Round the front of a driverless stacker's base we need a guard that closes the gap below the deck and carries a safety bumper. The deck's top is 115 mm above the floor; its edge has front corners of 183 mm radius, is 806 mm wide, and runs back 250 mm. The bumper covers heights from 70 to 113 mm and is held by M5 screws at 86 mm: three in front, at the centre and 200 mm either side, and one on each flank, 218 mm behind the deck's front edge. Its 5 mm lead enters in front, 115 mm off centre, on the right as one faces the guard. Two castors stand behind the guard, 195 mm either side of the centre, and must be open to view and cleaning from the front up to 60 mm high. The truck crosses plates 20 mm high. Yearly need: 200.

One band follows the whole deck edge: 4.8 mm S235, cut flat with all its holes and rolled round both corners to 188 mm outside radius. That avoids corner seams under the bumper, which wants a smooth back.

It is 85 mm high, from flush with the deck's top down to 30 mm, so it passes over the charging plates with 10 to spare. The deck's edge fits inside and gives a long line to weld.

For the castors I cut two notches from below, from 110 mm off centre to 17° round each corner. They end at 66 mm, above the height asked for and 4 mm under the bumper, whose back stays fully supported. The five screw holes are 5.5 mm, and the lead gets a 10 mm hole. The edges of band and notches are broken by 0.3 mm, because hands reach in here. Both rims of the 10 mm hole have a 1 mm chamfer, because sharp ones would chafe the bumper's lead. The screw holes stay as cut.

CAD program (FreeCAD, mm):

```python
"""Skirt. Rolled band round the deck, notched in front of the castors.

x runs back, with the deck's front edge at x = -438.24; y = 0 is the centre and z = 0 the floor."""

import math
import FreeCAD as App
import Part
from FreeCAD import Vector

T5 = 4.76
EDGE_BREAK = 0.3  # on the cut edges that a hand meets
CLEAR = {3: 3.4, 4: 4.5, 5: 5.5, 6: 6.6, 8: 9, 10: 11, 12: 13.5, 16: 17}  # ISO 273 clearance holes
SIDES = (-1, 1)
GROUND = 30
DECK_TOP = 115
SKIRT_FRONT, SKIRT_HALF, SKIRT_R, SKIRT_END = -443, 408, 188, -188
NOTCH_IN, NOTCH_ANGLE, NOTCH_TOP = 110, 17, 66
BUMPER_Z = 86
BUMPER_FRONT_Y, BUMPER_SIDE_X, BUMPER_LEAD_Y = (-200, 0, 200), -220, -115


def sin(degrees):
    return math.sin(math.radians(degrees))


def cos(degrees):
    return math.cos(math.radians(degrees))


def smooth(edge, centre):
    """Whether an edge is an upright line where a flat runs into a round corner without a crease."""
    x, y = centre
    c = edge.CenterOfMass
    return edge.BoundBox.ZLength > 1 and (abs(c.x - x) < 1e-3 or abs(abs(c.y) - y) < 1e-3)


def break_edges(shape, t, size, centre):
    """Chamfers the outline and the windows of a piece of thickness t, on both faces."""
    return shape.makeChamfer(size, [e for e in shape.Edges if abs(e.Length - t) > 1e-3 and not smooth(e, centre)])


def nose(front, half, r, back):
    """A plan with two round corners at the front."""
    x, y = front + r, half - r
    a = Vector(back, -half, GROUND)
    b = Vector(x, -half, GROUND)
    c = Vector(front, -y, GROUND)
    d = Vector(front, y, GROUND)
    e = Vector(x, half, GROUND)
    f = Vector(back, half, GROUND)
    mid_right = Vector(x - r * cos(45), -y - r * sin(45), GROUND)
    mid_left = Vector(x - r * cos(45), y + r * sin(45), GROUND)
    return Part.Face(Part.Wire([
        Part.makeLine(a, b),
        Part.Arc(b, mid_right, c).toShape(),
        Part.makeLine(c, d),
        Part.Arc(d, mid_left, e).toShape(),
        Part.makeLine(e, f),
        Part.makeLine(f, a),
    ]))


def skirt_plan(inset, back=SKIRT_END):
    return nose(SKIRT_FRONT + inset, SKIRT_HALF - inset, SKIRT_R - inset, back)


def corner_window(shape, centre, y_in, angle, z0, z1):
    """Cuts both round corners of a rolled band square to the sheet, from y_in on the flat to an angle round the corner."""
    far = 400
    x, y = centre
    for side in SIDES:
        points = [(x, side * y_in), (x - far, side * y_in), (x - far, side * y), (x - far * cos(angle), side * (y + far * sin(angle))), (x, side * y)]
        outline = Part.makePolygon([Vector(px, py, z0) for px, py in points + points[:1]])
        shape = shape.cut(Part.Face(outline).extrude(Vector(0, 0, z1 - z0)))
    return shape


corner = (SKIRT_FRONT + SKIRT_R, SKIRT_HALF - SKIRT_R)
up = Vector(0, 0, DECK_TOP - GROUND)

skirt = skirt_plan(0).extrude(up).cut(skirt_plan(T5).extrude(up))
skirt = corner_window(skirt, corner, NOTCH_IN, NOTCH_ANGLE, GROUND, NOTCH_TOP)
skirt = break_edges(skirt, T5, EDGE_BREAK, corner)

for y in BUMPER_FRONT_Y:
    skirt = skirt.cut(Part.makeCylinder(CLEAR[5] / 2, T5, Vector(SKIRT_FRONT, y, BUMPER_Z), Vector(1, 0, 0)))
skirt = skirt.cut(Part.makeCylinder(5, T5, Vector(SKIRT_FRONT, BUMPER_LEAD_Y, BUMPER_Z), Vector(1, 0, 0)))
rims = [e for e in skirt.Edges if isinstance(e.Curve, Part.Circle) and abs(e.Curve.Radius - 5) < 1e-3]
skirt = skirt.makeChamfer(1, rims)  # sharp rims would chafe the bumper's lead
skirt = skirt.cut(Part.makeCylinder(CLEAR[5] / 2, 2 * SKIRT_HALF, Vector(BUMPER_SIDE_X, -SKIRT_HALF, BUMPER_Z), Vector(0, 1, 0)))

result = skirt
Part.show(result)
```
